- Spreads two arc magnets against the walls of a small motor's can while their glue sets, and stays in for good.
- Datum: the rotor's axis, and the magnets' rear ends.
- The magnets are 15 mm long. Their facing edges leave a gap 4.8 mm wide, centred on one flat wall of the can, whose inner face lies 5.4 mm from the axis.
- The rotor's core, 9.5 mm across, spins at 12,300 rpm. It begins 0.5 mm inside the magnets' rear ends.
- Behind the core, an insulator 0.6 mm thick reaches a radius of 4.65 mm, and the windings beyond it 4.0 mm.
- Free space behind the magnets: 5 mm.
- It goes in from the rear, after the magnets. 200,000 a year.

Between the core and the flat wall there is only 0.65 mm at the middle of the gap, so the spring has to be thin and lie close to the wall. I bend it from 0.5 mm spring wire into a U, which needs no press tool of its own.

The legs are 11 mm long and press along most of the magnets' edges. The program draws the U as fitted, 4.86 mm over the legs against a 4.8 mm gap. Bent to that width it would press with only 0.02 N, about the weight of one magnet, and could not be trusted to stay wedged. So it must be bent with its legs splayed to 6 mm over the tips: closing them by 1.2 mm takes about 0.36 N and puts some 390 N/mm² in the bow, which spring wire bears easily. Out at the gap's sides the legs clear the rotor by 0.59 mm.

The bow is the risk. Where it crosses the middle, its wire comes within 4.9 mm of the axis, only 0.15 from the core's radius. So it crosses 1.4 mm behind the core, where the windings leave 0.9 mm.

CAD program (CadQuery, mm):

```python
"""Magnet spring, drawn as fitted; free, its legs splay to 6 mm over the tips.

The origin lies midway between the legs' rear ends, 1 mm inside the magnets' rear ends.
The rotor's axis runs along z at y = -5.15; +z points into the can, away from its open rear.
"""

import cadquery as cq

TIGHT = 0.03
MAGNET_EDGE = 2.4
SPRING_WIRE = 0.5
SPRING_LEG = 11
SPRING_R = MAGNET_EDGE - SPRING_WIRE / 2 + TIGHT

path = (
    cq.Workplane("XZ")
    .moveTo(SPRING_R, SPRING_LEG)
    .lineTo(SPRING_R, 0)
    .threePointArc((0, -SPRING_R), (-SPRING_R, 0))
    .lineTo(-SPRING_R, SPRING_LEG)
)

result = (
    cq.Workplane("XY", origin=(SPRING_R, 0, SPRING_LEG))
    .circle(SPRING_WIRE / 2)
    .sweep(path)
)
```
